A rod wiper at the front of a washdown actuator needs a cover that keeps it in, and the mounting flange needs something to centre on. One piece should do both.

Take the floor of the recess in the head as datum. The recess is 60 mm across and 2.5 mm deep. The wiper's body is 40 mm across and ends level with the floor; its neck, 36.4 mm across, stands 5 mm forward and must stay free. The flange has a 60 mm bore and sits on the head's face. The head has three M3 threads on a 24 mm radius, at 30, 150 and 270 degrees.

The ring bears only the wiper's friction, but stands bare in wash water. Build 400 a year.

Standing bare in wash water, the ring is turned from 316 stainless tube. Its outside is 59.96 mm, a close fit in both the recess and the flange. At 5 mm thick, half of it locates in the head and half stands out as the flange's pilot. It also ends level with the wiper's lip, which it shields.

The bore is 37 mm. That clears the wiper's neck by 0.3 mm all round and still covers 1.5 mm of its shoulder, which keeps the wiper in.

The three M3 screws are countersunk, so no heads stand up to catch dirt. At the front face the 6.8 mm countersinks leave 1.6 mm of metal to the bore's chamfer and 2.1 mm to the outer one. The holes are drilled in a jig to match the head.

The part in FreeCAD (millimetres):

```python
"""Pilot ring."""

import math
import FreeCAD as App
import Part
from FreeCAD import Vector

EDGE = 0.5  # edge break and lead-in
SMALL_EDGE = 0.3
SLIP = 0.04  # play of a pilot, off the shaft
CLEAR = {3: 3.4, 6: 6.6, 8: 9}
PILOT_D = 60
PILOT_T = 5
PILOT_BORE = 37
PILOT_SCREW_R = 24
PILOT_SCREW_ANGLES = (30, 150, 270)
SINK_D = 6.8  # ISO 10642 M3


def polar(r, angle):
    return r * math.cos(math.radians(angle)), r * math.sin(math.radians(angle))


# Half section of the ring as (radius, z), with its chamfers
r_out = (PILOT_D - SLIP) / 2
r_in = PILOT_BORE / 2
half = [
    (r_in + SMALL_EDGE, 0),
    (r_out - EDGE, 0),
    (r_out, EDGE),
    (r_out, PILOT_T - EDGE),
    (r_out - EDGE, PILOT_T),
    (r_in + EDGE, PILOT_T),
    (r_in, PILOT_T - EDGE),
    (r_in, SMALL_EDGE),
]
points = [Vector(r, 0, z) for r, z in half]
profile = Part.Face(Part.makePolygon(points + points[:1]))
ring = profile.revolve(Vector(0, 0, 0), Vector(0, 0, 1), 360)

# Countersunk screw holes, 90 degrees
sink_depth = (SINK_D - CLEAR[3]) / 2
for a in PILOT_SCREW_ANGLES:
    x, y = polar(PILOT_SCREW_R, a)
    ring = ring.cut(Part.makeCylinder(CLEAR[3] / 2, PILOT_T, Vector(x, y, 0)))
    ring = ring.cut(
        Part.makeCone(CLEAR[3] / 2, SINK_D / 2, sink_depth, Vector(x, y, PILOT_T - sink_depth))
    )

result = ring
Part.show(result)
```
